Each of a drone's five control surfaces is moved by a pushrod. Design the lever that joins the rod to the surface. Five per aircraft makes 300 a year.

Datum is the surface's hinge line: x aft, z up, with the lever's middle plane at y 0. The rod's pivot must lie straight below the hinge, at x 0, z -24, so that surface and servo turn alike. An M2 screw clamps a bush there against one side of the lever. The rod turns on the bush, and its middle runs 3.2 mm beside the lever's.

The surface's lower face is flat. It lies 8.5 mm from the hinge and rises toward the trailing edge at 7.2 degrees. It is available from x 3 to 55. The surface has a thin wall, only 1 mm. The rudder is slimmer, and offers only a raised seat in the same plane, 24 x 14 mm, from x 6 to 30.

The servo's peak is 2.4 N·m on a 24 mm arm, so the rod pushes or pulls with 100 N. The lever hangs in the airstream, from -20 to 45 °C.

The load is small, but a thin arm must meet a tilted foot. PA12 printed from powder makes that in one piece without a tool.

The arm is 3 mm thick, with a 2.1 mm hole for the M2 screw 24 mm below the hinge. It slants aft from the pivot, because the flat face lies behind the hinge. It widens toward the foot, where the bending is greatest. There, a section square to the slanting arm is 11.4 mm deep, and its middle lies 11.4 mm above the pivot: 100 N x 11.4 mm gives about 17.5 MPa, and the pull along the arm adds 2. The rod runs 3.2 mm beside the arm's middle, and so bends it sideways too: 100 N x 3.2 mm x cos 51° over the 3 mm thickness adds 12. Together that is about 31 MPa. The nylon bears about 45, and some 35 at 45 °C, so the arm holds the servo's peak, but with little to spare on a hot day.

The foot is 24 x 14 mm and 1.6 mm thick, tilted by 7.2 degrees to lie flat on the surface, with 0.1 mm for adhesive. Its length is along the pull. It keeps the peeling stress near 1.3 MPa and spreads the force over the 1 mm wall.

CAD program (CadQuery, mm):

```python
"""Horn. Its foot is bonded to the surface's lower face."""

import math
import cadquery as cq

EDGE = 1.2
SURFACE_CHORD = 58
SURFACE_NOSE = 8.5
ARM = 24
HORN_T = 3
LINK_HOLE = 2.1


def horn_foot():
    """Where a horn is bonded, seen from its hinge."""
    return (
        cq.Workplane("XY", origin=(17, 0, -SURFACE_NOSE - 0.1))
        .rect(24, 14)
        .extrude(-1.6)
        .edges("|Z")
        .fillet(3)
        .rotate((0, 0, 0), (0, 1, 0), -math.degrees(math.asin((SURFACE_NOSE - EDGE) / SURFACE_CHORD)))
    )


horn = (
    cq.Workplane("XZ")
    .moveTo(0, -ARM)
    .circle(4)
    .extrude(HORN_T / 2, both=True)
    .polyline([(-3.8, 1.3 - ARM), (3, -2.6 - ARM), (24, -6.4), (5, -9)])
    .close()
    .extrude(HORN_T / 2, both=True)
    .moveTo(0, -ARM)
    .circle(LINK_HOLE / 2)
    .extrude(HORN_T, combine="cut", both=True)
    .union(horn_foot())
)

result = horn
```
